Between a switch's shaft and its detent ball sits this part. It carries the ball round and ends the travel. Datum: the shaft axis and the back face of the fixed index plate.

- Shaft: 6.32 mm, with two flats 4.75 mm across, square to the line from the axis to the ball, and a shoulder 0.6 mm behind the datum face.
- Ball: 3.5 mm, on a 7.5 mm radius. Its centre rises from 0.79 to 1.75 mm behind the face at each step.
- Bushing tail: up to 0.4 mm behind the face, 10.4 mm across.
- A spring lies on the back and presses the ball.
- Stops: two fixed tabs, 3.0 mm wide, inner faces at 9.6 mm radius, 3.9 mm tall, 91.2° apart. In the first position the ball is 29.4° from the nearer tab's centre line.
- Two 4.0 mm spacers stand at 13.1 mm radius.

Travel is 210° plus 1.5° at each end, the long way round between the tabs. The stop must take 0.8 N·m. We build 20,000 a year.

The ball's centre moves between 0.79 and 1.75 mm. A plate 1.2 mm thick on the shoulder covers 0.6 to 1.8 mm, so its hole pushes the ball at full width. The hole is 3.6 mm, for little lost motion.

A finger on the ball's side meets the tabs. Each tab takes 8.9° to its inner corner, and 1.5° is overtravel. Of the 29.4°, 19° remain for half the finger, which is therefore 38° wide. It reaches 10.5 mm: 0.9 mm over the tabs and 0.6 mm inside the spacers. It also leaves a 1.2 mm web outside the ball hole. Elsewhere the disc stays at 9.2 mm, clear of the tabs.

At the stop, 0.8 N·m / 9.7 mm = 82 N presses on a narrow edge, and the ball rubs in its hole. The plate is therefore blanked from DC01 steel, case-hardened and zinc plated. The key hole has 0.03 mm of play a side on the flats.

CAD program (CadQuery, mm):

```python
"""Drive plate.

z = 0 is its front face, on the shaft's shoulder, 0.6 mm behind the datum face. z points to the rear, x to the ball.
"""

import math

import cadquery as cq

SHAFT_D = 6.32
FLATS = 4.75
KEY_PLAY = 0.03
TRACK_R = 7.5
BALL_HOLE = 3.6
DRIVE_T = 1.2
DRIVE_R = 9.2
FINGER_R = 10.5
FINGER_ANGLE = 19


def spoke(r, angle):
    a = math.radians(angle)
    return (r * math.cos(a), r * math.sin(a))


def key_hole(play):
    flats = cq.Workplane("XY").rect(FLATS + 2 * play, 2 * SHAFT_D).extrude(DRIVE_T)
    return cq.Workplane("XY").circle(SHAFT_D / 2 + play).extrude(DRIVE_T).intersect(flats)


finger = (
    cq.Workplane("XY")
    .lineTo(*spoke(FINGER_R, -FINGER_ANGLE))
    .threePointArc((FINGER_R, 0), spoke(FINGER_R, FINGER_ANGLE))
    .close()
    .extrude(DRIVE_T)
)

plate = (
    cq.Workplane("XY")
    .circle(DRIVE_R)
    .extrude(DRIVE_T)
    .union(finger)
    .edges("|Z")
    .fillet(0.3)
    .cut(key_hole(KEY_PLAY))
    .cut(cq.Workplane("XY").center(TRACK_R, 0).circle(BALL_HOLE / 2).extrude(DRIVE_T))
)

result = plate
```
